- Two of these, side by side, turn the pincer arms of a toy robot in opposite directions.
- Datum: the gear's own axis; heights above the floor.
- Axle: a fixed 2 mm steel pin.
- Thrust faces: z 29.55 below and 34.7 above.
- Partner gear of the same design: centre 24 mm away.
- Arm: a toothed sector on a 12 mm pitch radius, module 1, z 29.7 to 34.3, centre 24 mm away on the opposite side.
- One of the pair is also driven by a 10-tooth pinion, module 1, 17 mm away, with teeth from z 29.4 to 33.8.
- Motion: 25° to and fro, at up to 87° a second.
- Load: a slip clutch limits the force at the teeth to 25 N.
- Light grease, indoors. 120,000 a year.

The centre distances leave no choice of ratio: 24 mm between equal gears of module 1 gives 24 teeth, and the pinion agrees, as (24 + 10) / 2 = 17.

The face is 4.6 mm wide, matching the arm's sector, and floats between the thrust faces. The pinion covers 4.1 mm of it. With a form factor of 0.337, the root stress is 25 / (4.1 x 0.337) = 18 MPa, well within acetal's strength. Acetal also runs on the steel pin without a bush; the bore is 2.15 mm.

A solid disc would shrink unevenly and lose its roundness. Both faces are therefore recessed by 1.4 mm between hub and rim. Web, rim and hub are then all 1.7 to 1.8 mm thick. The recesses are alike, so either face can go up and a child cannot fit it wrongly. The teeth are thinned by 0.14 mm for backlash.

CAD program (CadQuery, mm):

```python
"""Arm gear."""

import math
import cadquery as cq

ARM_TEETH = 24
ARM_GEAR_Z = (29.7, 34.3)
AXLE_PIN = 2


def polar(r, degrees):
    return r * math.cos(math.radians(degrees)), r * math.sin(math.radians(degrees))


def hoop(z, long, d, wide=0.6):
    return cq.Workplane("XY", origin=(0, 0, z)).circle(d / 2).circle(d / 2 - wide).extrude(long)


def gear_outline(plane, n, module=1.0, thin=0.12):
    """The outline of a gear: involute teeth of 20 degrees, thinned for backlash."""
    involute = lambda a: math.tan(a) - a
    pitch = n * module / 2
    base, root, tip = pitch * math.cos(math.radians(20)), pitch - 1.25 * module, pitch + 0.9 * module
    middle = (base + tip) / 2
    spread = lambda r: math.degrees((math.pi * module / 2 - thin) / 2 / pitch + involute(math.radians(20)) - involute(math.acos(min(base / r, 1))))
    outline = plane
    for k in range(n):
        at = lambda r, s: polar(r, k * 360 / n + s * spread(r))
        outline = outline.lineTo(*at(root, -1)) if k else outline.moveTo(*at(root, -1))
        outline = (
            outline.lineTo(*at(base, -1))
            .threePointArc(at(middle, -1), at(tip, -1))
            .lineTo(*at(tip, 1))
            .threePointArc(at(middle, 1), at(base, 1))
            .lineTo(*at(root, 1))
        )
    return outline.close()


z0, z1 = ARM_GEAR_Z
gear = (
    gear_outline(cq.Workplane("XY", origin=(0, 0, z0)), ARM_TEETH, thin=0.14)
    .extrude(z1 - z0)
    .cut(cq.Workplane("XY", origin=(0, 0, z0)).circle(AXLE_PIN / 2 + 0.075).extrude(z1 - z0))
)
for z, s in ((z0, 1), (z1, -1)):
    gear = gear.cut(hoop(z, s * 1.4, ARM_TEETH - 6, 6.2))

result = gear
```
